- Fixed pivot on which a robot's wrist tilts, at its left cheek; a drive shaft runs through it. It is put in from outside, with the wrist already in place.
- Datum: the cheek's outer face, z outward.
- Cheek: 20.5 thick, bore 80.02, six M6 threads on 102, and an O-ring groove out to 88 round the bore.
- On its outside: a ball bearing of 80 bore from z −45 to −35, and a lip seal from −33.5 to −23.5.
- Inside: shaft bearings 20 × 42 × 12 at z −69 to −57 and −6 to 6. The outer one must locate the shaft; the inner one must float. Between them a seal 25 × 40 × 7 keeps the wrist's grease from the dry belt room outside.
- A pulley's rim turns from z 14 outward.
- Load: 2.7 kN on the 80 bearing, and about 1 kN from the gear on the shaft.
- 200 a year.

Everything is concentric, so it is turned from C45. Steel also suits the lip seal, which runs straight on the outside.

The sleeve is 79.98 across, so it slides through cheek and bearing with small play, and it reaches 73 inward to cover the inner shaft bearing. The 2.7 kN acts about 20 from the cheek: 54 N m, about 1 MPa in this section.

A flange of 120 stops it at the cheek and covers the O-ring. It is 12 thick, 2 short of the pulley's rim, so the M6 heads are sunk 6.5 and stay inside.

The outer bearing sits between a shoulder, where the bore narrows to 36, and a circlip in a 44.5 groove; that locates the shaft. The inner bearing has an open seat of the same 42.01, with 2.5 free behind it. Next to it the 40 bore takes the seal against its own shoulder.

The part in build123d (millimetres):

```python
"""Trunnion."""

import math
from collections import namedtuple
from build123d import *

Bolts = namedtuple("Bolts", "count pcd size start")
CLEAR = {3: 3.4, 4: 4.5, 5: 5.5, 6: 6.6, 8: 9, 10: 11, 12: 13.5, 16: 17.5, 20: 22}
SINK = {3: 6.5, 4: 8, 5: 10, 6: 11, 8: 15, 10: 18, 12: 20, 16: 26, 20: 40}
SLIDING = 0.02
FLOAT = 1.5  # the seal's bore begins so far before the seal; the inner bearing has 2.5 free
MOTOR_SHOULDER = 6
CHEEK = 20.5
CHEEK_GAP = 2.5
BARREL_LEFT = 116
TRUNNION_D = 80
TRUNNION_END = 66
TRUNNION_BOLTS = Bolts(6, 102, 6, 0)
MITRE_BACK = 70
SHAFT_BEARING = (20, 42, 12)
SHAFT_SEAT = SHAFT_BEARING[1] + SLIDING / 2
SHAFT_SEAL = (25, 40, 7)
DOWN = (Align.CENTER, Align.CENTER, Align.MAX)
CUT = Mode.SUBTRACT


def polar(r, angle):
    return r * math.cos(math.radians(angle)), r * math.sin(math.radians(angle))


def ring(face, bolts):
    return [face.location * Pos(*polar(bolts.pcd / 2, bolts.start + 360 * k / bolts.count)) for k in range(bolts.count)]


def corners(points):
    """A closed outline as (start, middle or None, end) for each corner; a third number rounds it, or chamfers it if negative."""
    out = []
    for before, here, after in zip([points[-1], *points[:-1]], points, [*points[1:], points[0]]):
        at, size = Vector(*here[:2]), here[2] if len(here) > 2 else 0
        a, b = ((Vector(*p[:2]) - at).normalized() for p in (before, after))
        half = math.radians(a.get_angle(b)) / 2
        leg = size / math.tan(half) if size > 0 else -size
        middle = at + (a + b).normalized() * size * (1 / math.sin(half) - 1) if size > 0 else None
        out.append((at + a * leg, middle, at + b * leg))
    return out


def outline(points):
    """The face inside such an outline."""
    turns, edges = corners(points), []
    for (start, middle, end), (following, _, _) in zip(turns, [*turns[1:], turns[0]]):
        if (end - start).length > 1e-6:
            edges.append(Edge.make_line(start, end) if middle is None else Edge.make_three_point_arc(start, middle, end))
        if (following - end).length > 1e-6:
            edges.append(Edge.make_line(end, following))
    face = Face(Wire(edges))
    return face if face.normal_at().Z > 0 else -face


def turned(profile, at=Plane.XY, mode=Mode.ADD):
    """Revolves (radius, height) about the normal of a face."""
    revolve(Plane(at.origin, at.x_dir, -at.y_dir) * outline(profile), Axis(at.origin, at.z_dir), mode=mode)


def holes(places, d, depth, above=0):
    with Locations(*[p * Pos(0, 0, above) for p in places]):
        Cylinder(d / 2, depth + above, align=DOWN, mode=CUT)


NEAR_Y = BARREL_LEFT + CHEEK_GAP + CHEEK


def hollow(outside, inside):
    """The section of a turned piece; both profiles rise along z."""
    return [*outside, *inside[::-1]]


TRUNNION_FLANGE, TRUNNION_SINK, CLIP_GROOVE = 12, 6.5, (44.5, 1.85)
OUTER_BEARING_Y = NEAR_Y + MOTOR_SHOULDER - SHAFT_BEARING[2]
TRUNNION_R, SEAL_FROM = (TRUNNION_D - SLIDING) / 2, MITRE_BACK + SHAFT_BEARING[2] + 4
TRUNNION = ([(TRUNNION_R, TRUNNION_END - NEAR_Y, -2), (TRUNNION_R, 0), (60, 0), (60, TRUNNION_FLANGE, -1)],
            [(r, y - NEAR_Y, *edge) for r, y, *edge in (  # seats of the floating bearing, the seal, and the bearing that locates the shaft
                (SHAFT_SEAT / 2, TRUNNION_END, -1), (SHAFT_SEAT / 2, SEAL_FROM - FLOAT), (SHAFT_SEAL[1] / 2, SEAL_FROM - FLOAT, -0.3), (SHAFT_SEAL[1] / 2, SEAL_FROM + SHAFT_SEAL[2]),
                (18, SEAL_FROM + SHAFT_SEAL[2]), (18, OUTER_BEARING_Y), (SHAFT_SEAT / 2, OUTER_BEARING_Y), (SHAFT_SEAT / 2, NEAR_Y + TRUNNION_FLANGE, -1))])

with BuildPart() as sleeve:
    turned(hollow(*TRUNNION))
    holes([Pos(0, 0, MOTOR_SHOULDER + CLIP_GROOVE[1])], *CLIP_GROOVE)
    places = ring(Plane.XY.offset(TRUNNION_FLANGE), TRUNNION_BOLTS)
    holes(places, CLEAR[6], TRUNNION_FLANGE)
    holes(places, SINK[6], TRUNNION_SINK)

result = sleeve.part
```
